In a robot's wrist, a belt pulley outside the fork has to turn a mitre gear at the wrist centre. This shaft joins them along the tilt axis.

Positions are distances from the wrist centre.

1. Mitre gear: 8 mm bore, hub from 8 to 22 mm, with a 0.5 mm shim behind it to set backlash. It pushes outward.
2. Inner bearing: 15 x 28 x 7 mm, from 24.5 to 31.5 mm. Its outer ring has a shoulder on the outward side.
3. Lip seal for a 10 mm shaft: from 33.5 to 36.5 mm.
4. Outer bearing: 8 x 16 x 5 mm, from 47 to 52 mm.
5. Pulley: 8 mm bore, from 54 to 63 mm. A loose spacer ring, 2 mm long, fills the gap between it and the outer bearing's inner ring.
6. Gear and pulley take keys 2 mm wide and are held endways.
7. 0.24 N m peak at 5,700 rpm, reversing.
8. 300 a year.

Torque is tiny here; true running at 5,700 rpm is what counts. So all seats are turned on one piece of 42CrMo4, which stands up to key edges and seal lips better than mild steel.

The shaft runs from 8.2 to 62.8 mm. It stops 0.2 mm inside the gear's and the pulley's faces, so that their end screws clamp the parts and not the shaft.

An 18 mm collar, 2 mm thick, separates gear and inner bearing. The gear's thrust passes through shim and collar into that bearing and on to its shoulder. The 15 mm seat is 0.01 mm over size for a press fit. The 8 mm seats are 0.01 mm under, so the outer bearing, gear and pulley slide on. Between the bearings the shaft is 10 mm, as the seal asks, and its end is the outer bearing's shoulder.

Both ends have M3 threads. The key seats are 1.2 mm deep, which leaves 1.3 mm of steel over the threads.

The part in CadQuery (millimetres):

```python
"""Cross shaft."""

import math
import cadquery as cq

LEAD = 0.5
SNUG = 0.01
PITCH = 0.5
TAP_DRILL = 2.5
DRILL_POINT = 140  # carbide

WRIST_KEY = (2, 8, 1.2)
WRIST_SHAFT, WRIST_COLLAR, END_SCREW = 8, 10, 3
PULLEY_Y = 54
PULLEY_LENGTH = 9
SHAFT_TIP_Y = PULLEY_Y + PULLEY_LENGTH - 0.2
PULLEY_KEY_Y = PULLEY_Y + (PULLEY_LENGTH - 0.2) / 2
PULLEY_KEY = (2, 6, 1.2)
B6902 = (15, 28, 7)
OUTER_BEARING_Y = 47
JOURNAL = WRIST_SHAFT - 0.01
BEVEL_TOE = 8
BEVEL_HUB = 22
SHIM = 0.5  # chosen at assembly to set the backlash
BEVEL_BACK = BEVEL_HUB + SHIM
BEVEL_KEY_Z = (BEVEL_TOE + BEVEL_HUB) / 2
SEAT_15 = B6902[0] + SNUG
SEAT_END = BEVEL_BACK + 2 + B6902[2]


def spin(profile):
    """Revolves (diameter, height) corners about the z axis."""
    return (
        cq.Workplane("XZ")
        .polyline([(d / 2, z) for d, z in profile])
        .close()
        .revolve(360, (0, 0, 0), (0, 1, 0))
    )


def rim(d, z):
    """Picks the circular edge of diameter d at height z."""
    return lambda e: abs(e.radius() - d / 2) < 1e-4 and abs(e.Center().z - z) < 1e-4


def key_seat(key, d, z):
    """The slot for a (width, length, depth) key in a shaft along z, on its +x side."""
    width, length, depth = key
    plane = cq.Plane(origin=(d / 2 - depth, 0, z), xDir=(0, 0, 1), normal=(1, 0, 0))
    return cq.Workplane(plane).slot2D(length, width).extrude(depth + 1)


def tapped(d, depth):
    """The tapped hole and its pilot, going down from the origin."""
    pilot = depth + 2.5 * PITCH
    point = TAP_DRILL / 2 / math.tan(math.radians(DRILL_POINT / 2))
    return spin([(0, 0), (d, 0), (d, -depth), (TAP_DRILL, -depth), (TAP_DRILL, -pilot), (0, -pilot - point)])


shaft = spin([
    (0, BEVEL_TOE + 0.2),
    (JOURNAL, BEVEL_TOE + 0.2),
    (JOURNAL, BEVEL_BACK),
    (18, BEVEL_BACK),
    (18, BEVEL_BACK + 2),
    (SEAT_15, BEVEL_BACK + 2),
    (SEAT_15, SEAT_END),
    (WRIST_COLLAR, SEAT_END),
    (WRIST_COLLAR, OUTER_BEARING_Y),
    (JOURNAL, OUTER_BEARING_Y),
    (JOURNAL, SHAFT_TIP_Y),
    (0, SHAFT_TIP_Y),
])
shaft = shaft.faces("<Z or >Z").edges("%CIRCLE").chamfer(0.3)
shaft = shaft.edges("%CIRCLE").filter(rim(WRIST_COLLAR, OUTER_BEARING_Y)).chamfer(0.3)
shaft = shaft.edges("%CIRCLE").filter(rim(SEAT_15, SEAT_END)).chamfer(LEAD)

for key, z in [(WRIST_KEY, BEVEL_KEY_Z), (PULLEY_KEY, PULLEY_KEY_Y)]:
    shaft = shaft.cut(key_seat(key, WRIST_SHAFT, z))

end_hole = tapped(END_SCREW, 7)
shaft = shaft.cut(end_hole.mirror("XY").translate((0, 0, BEVEL_TOE + 0.2)))
shaft = shaft.cut(end_hole.translate((0, 0, SHAFT_TIP_Y)))

result = shaft
```
